- Keeps a strong recoil spring compressed between a grease cylinder and a sliding pilot, and stops the pilot at the end of its recoil.
- Datum: the cylinder's flat closed end, 110 across, tapped M36 × 3 to a depth of 48.
- The pilot's floor is 25 thick with a 37 hole. Its near face stands 103 ahead of the datum and recoils 40 toward it. With the spring free it stands 93 further ahead.
- Beyond the floor: a 5 mm washer, then M36 × 3 nuts 31 and 18 high. The nut must hold by at least four turns while the spring is still free.
- A wheel's rim comes to 247 ahead of the datum at full recoil.
- Pull: 74 kN as fitted, swinging between 69 and 6.5 kN at every reverse pull.
- Yearly need: 120.

Fatigue rules here. The swing's amplitude is 31 kN: 36 MPa in the thread's 865 mm², and 39 MPa in the 32 mm relief beside the shoulder. A thread of this size stands about 42, so the margin is slim. The rod is turned from tempered 42CrMo4.

Square inside corners won't do at the shoulders. A tool's 0.2 mm radius would raise the relief's 39 MPa about fourfold at the corner, and a crack there lets the spring go. The relief therefore has 1.5 mm radii, which bring that down to about 2.4 times. They end 35 across at the shoulder, so the cylinder's designer is asked for the usual countersink at the thread's mouth, 37 across.

At the stem's foot, a radius on the full 36 mm would foul the pilot's hole, which has only 0.5 mm of room all round. The stem is therefore necked to 34 mm over a length of 5, with 1 mm radii. They end 36 across at the shoulder, so the hole still passes. The neck's 908 mm² see 34 MPa, raised about 2.7 times at the corner; its far end slopes out to the stem at 45 degrees.

The pilot must stop after 40 mm, so a 50 mm body runs 63 mm ahead of the datum and ends in a shoulder too large for the pilot's hole.

From there the M36 stem runs on to 241 mm. With the spring free, 20 mm stand past the floor. The washer takes 5 and the tip's chamfer 2, which leaves 13 mm of full thread, or just over four turns. The tip still clears the wheel's rim by 6 mm.

At the other end 42 mm enter the cylinder, 37 of them threaded; the relief lets the body seat squarely on the cylinder's face. Two flats, 46 mm apart and 30 long, take a spanner.

The model, in CadQuery:

```python
"""Tie rod. Holds the spring compressed; its shoulder ends the recoil."""

import math
import cadquery as cq

LENGTH = 2782
SPROCKET_Y = 1112
PITCH = 72.5
BLOCK_TOP = 46
PATH_LEVEL = -24
SPROCKET_TEETH = 22
SPROCKET_PITCH_R = SPROCKET_TEETH * PITCH / (2 * math.pi)
IDLER_R = 215
IDLER_PITCH_R = IDLER_R - PATH_LEVEL
IDLER_Y = round(SPROCKET_Y + SPROCKET_PITCH_R + 2 * BLOCK_TOP + IDLER_PITCH_R - LENGTH)
PLATE_T = 20
SLIDE_REAR = 75
ARM_L = 127
YOKE_T = 25
YOKE_Y = IDLER_Y + SLIDE_REAR + PLATE_T + ARM_L
SPRING_FREE = 548
SPRING_L = 455
SPRING_Y = YOKE_Y + YOKE_T
WELL_L = 152
WELL_FLOOR = 25
BARREL_L = 220
MOUTH_Y = SPRING_Y + SPRING_L + PLATE_T
RECOIL = 40
WASHER_T = 5
NUT_START = 15
TIE_D = 50
TIE_THREAD = 36
TIE_IN = 42
TIE_FLATS = 46
TIE_PROUD = SPRING_FREE - SPRING_L + WASHER_T + NUT_START  # the nut has four full turns while the spring is still free
TIE_STEM = RECOIL + WELL_FLOOR + TIE_PROUD
TIE_BODY = MOUTH_Y - BARREL_L - SPRING_Y - WELL_L - RECOIL
CENTRE_DEEP = 4


def half_section(points, rounds=()):
    """A sketch to revolve about z, from (radius, height) corners; rounds: (corner, radius)."""
    section = cq.Sketch().polygon([*points, points[0]])
    for corner, radius in rounds:
        section = section.reset().vertices(cq.selectors.NearestToPointSelector((*corner, 0))).fillet(radius)
    return section.reset()


def centre_hole(end):
    """The corners of the 60 degree centre in the end of a shaft at that height, from the axis outward."""
    return [(0, end - math.copysign(CENTRE_DEEP, end)), (CENTRE_DEEP * math.tan(math.radians(30)), end)]


TIE_RELIEF_D, TIE_RELIEF_L, TIE_RELIEF_R, TIE_FLAT_L = 32, 5, 1.5, 30  # its radius needs a countersink 37 across in the cylinder
TIE_NECK_D, TIE_NECK_L, TIE_NECK_R = 34, 5, 1  # at the stem's foot; the pilot's hole passes its radius

thread, body, tip = TIE_THREAD / 2, TIE_D / 2, TIE_BODY + TIE_STEM
relief, neck = TIE_RELIEF_D / 2, TIE_NECK_D / 2
neck_end = TIE_BODY + TIE_NECK_L - (thread - neck)  # from here it slopes out to the stem at 45 degrees
rounds = [((relief, -TIE_RELIEF_L), TIE_RELIEF_R), ((relief, 0), TIE_RELIEF_R), ((neck, TIE_BODY), TIE_NECK_R), ((neck, neck_end), TIE_NECK_R)]
section = half_section([(0, -TIE_IN), (thread - 2, -TIE_IN), (thread, 2 - TIE_IN), (thread, -TIE_RELIEF_L), (relief, -TIE_RELIEF_L), (relief, 0), (body, 0), (body, TIE_BODY),
                        (neck, TIE_BODY), (neck, neck_end), (thread, TIE_BODY + TIE_NECK_L), (thread, tip - 2), (thread - 2, tip), *reversed(centre_hole(tip))], rounds)
rod = cq.Workplane("XZ").placeSketch(section).revolve(360, (0, 0), (0, 1))
flats = (
    cq.Workplane("XY")
    .pushPoints([(0, way * (TIE_FLATS + TIE_D) / 2, TIE_BODY / 2) for way in (1, -1)])
    .box(TIE_D, TIE_D, TIE_FLAT_L)
)

result = rod.cut(flats)
```
